- Joins a motor's shaft to a spin basket's shaft, and gives a brake pad something to rub on.
- z = 0 is where the two upright shafts meet.
- Motor shaft, from below: 12 mm, with a flat (11 mm across) over its top 18 mm.
- Basket shaft, from above: 14 mm, with a 12.4 mm groove from z = 11.5 to 18.5.
- Pad: 12 mm high, from z = -35.5 to -23.5. Its curved face closes on a radius of 42 mm with about 300 N and a friction of 0.4.
- Room: a sheet-metal arm lies below z = -40.5, and a screw head stands 45 mm from the axis.
- 1,400 rpm; the brake stops 0.16 kg m² with 5 N m.
- The basket must come off for service. Damp air.
- 200,000 a year.

One casting serves as coupling and drum, so the two shafts and the braking face share an axis. A stop turns ½ × 0.16 × 147² = 1,700 J into heat. In about 0.16 kg of aluminium that is a rise of 11 K, which a plastic drum would keep at its surface.

The drum is 84 mm across and 18 mm high, open below, with a 3.5 mm web. The hub is 64 mm long and holds 36 mm of the motor shaft and 28 mm of the basket shaft. Drum and bores are machined after casting, since a casting's draft would make the pad grab and the shafts wobble.

An M6 screw clamps each shaft, one on the flat and one in the groove. The groove only locates, so friction carries the torque there. With 5,000 N of clamp, 0.15 × 5,000 × (6.2 + 7) mm gives 9.9 N m against 5.

The part in CadQuery (millimetres):

```python
"""Brake wheel. Brake drum and coupling in one: the motor's shaft goes in from below, the basket's from above.
Here z = 0 is the wheel's underside; the shafts meet at z = 36, which is the brief's z = 0."""

import cadquery as cq

MOTOR_SHAFT_D = 12
DRUM_D = 84
DRUM_H = 18
COUPLING_D = 28
COUPLING_H = 64
COUPLING_SPLIT = 36
COUPLING_SCREWS = (26, 51)
BASKET_SHAFT_D = 14

r, hub = DRUM_D / 2, COUPLING_D / 2

wheel = (
    cq.Workplane("XZ")
    .polyline([(0, 0), (hub - 1.8, 0), (hub - 1.2, DRUM_H - 3.5), (r - 3.8, DRUM_H - 3.5), (r - 3, 0), (r, 0), (r, DRUM_H),
               (hub + 0.3, DRUM_H), (hub - 0.4, COUPLING_H), (0, COUPLING_H)])
    .close()
    .revolve(360, (0, 0, 0), (0, 1, 0))
)

# The groove's floor, the hub's foot and the hub's top
wheel = wheel.edges("%CIRCLE").filter(lambda e: abs(e.Center().z - (DRUM_H - 3.5)) < 0.01).fillet(1)
wheel = wheel.edges("%CIRCLE").filter(lambda e: abs(e.radius() - (hub + 0.3)) < 0.01).fillet(1.5)
wheel = wheel.faces(">Z").edges().fillet(0.8)

motor_bore = cq.Workplane("XY").circle((MOTOR_SHAFT_D + 0.03) / 2).extrude(COUPLING_SPLIT)
basket_bore = (
    cq.Workplane("XY")
    .workplane(offset=COUPLING_SPLIT)
    .circle((BASKET_SHAFT_D + 0.03) / 2)
    .extrude(COUPLING_H - COUPLING_SPLIT)
)
screws = cq.Workplane("YZ").pushPoints([(0, z) for z in COUPLING_SCREWS]).circle(6 / 2).extrude(hub + 1)

result = wheel.cut(motor_bore).cut(basket_bore).cut(screws)
```
